The cap of a wooden pen has a visible outer skin, glued over its inner metalwork. All positions are from its closed end.

- A brass tube, 11 mm outside, fills it from 0 to 36.5 mm.
- From the open end, at 46 mm, a brass sleeve 12.4 mm across reaches in to 38.3 mm. Behind it a 12.2 mm collar reaches 36.8 mm.
- A clip's eye, 13 mm across, covers the end at 0 mm. A ring 14.3 mm across lies against the end at 46 mm. Both should meet the skin flush.
- The clip's pad rests on it at 38.5 mm with about 1.6 N.
- Limit: 17 mm across.
- It sees pockets, hands and dry heated rooms; 200 a year.

Two inner diameters decide this piece. One bore for the 12.4 mm sleeve would leave about 0.25 mm of wall at the 13 mm end. So the bore is 11.2 mm, with a 12.5 mm counterbore 9.5 mm deep from the open end, which ends where the tube does. That keeps 0.9 mm of wall at both ends and 1.5 mm in the middle. Glue has 0.1 mm a side on the tube and 0.05 mm on the sleeve.

Outside, a single arc passes through 13, 14.2 and 14.3 mm, so both ends run flush into their neighbours.

The material is acacia with its grain lengthwise. The blank is drilled and counterbored while thick, the tube is glued in as backing, and only then is the outside turned, sanded and sealed.

The part in OpenSCAD (millimetres):

```openscad
// Cap shell.

$fn = 96;

cap_l = 46;
cap_top_d = 13;
cap_mid_d = 14.2;
cap_d = 14.3;
cap_bore = 11.2;
band_seat_d = 12.5;  // the cap's counterbore, where the band's sleeve backs the wood
band_seat_l = 9.5;

arc_steps = 48;
eps = 0.01;

// Points [r, z] on the arc through the first, middle and last diameters.
function barrel_arc(length, first_d, mid_d, last_d) =
    let (
        r1 = first_d / 2,
        r2 = mid_d / 2,
        r3 = last_d / 2,
        h = length / 2,
        cx = (2 * r2 * r2 - r1 * r1 - r3 * r3 - 2 * h * h) / (2 * (2 * r2 - r1 - r3)),
        cz = (r2 * r2 - r1 * r1 + h * h - 2 * (r2 - r1) * cx) / (2 * h),
        arc_r = norm([r1 - cx, cz])
    )
    [for (i = [0 : arc_steps])
        let (z = length * i / arc_steps)
        [cx + sqrt(arc_r * arc_r - (z - cz) * (z - cz)), z]];

module make_shell(length, first_d, mid_d, last_d, bore) {
    rotate_extrude()
        polygon(concat(
            barrel_arc(length, first_d, mid_d, last_d),
            [[bore / 2, length], [bore / 2, 0]]
        ));
}

module shell() {
    difference() {
        make_shell(cap_l, cap_top_d, cap_mid_d, cap_d, cap_bore);
        translate([0, 0, cap_l - band_seat_l])
            cylinder(d = band_seat_d, h = band_seat_l + eps);
    }
}

shell();
```
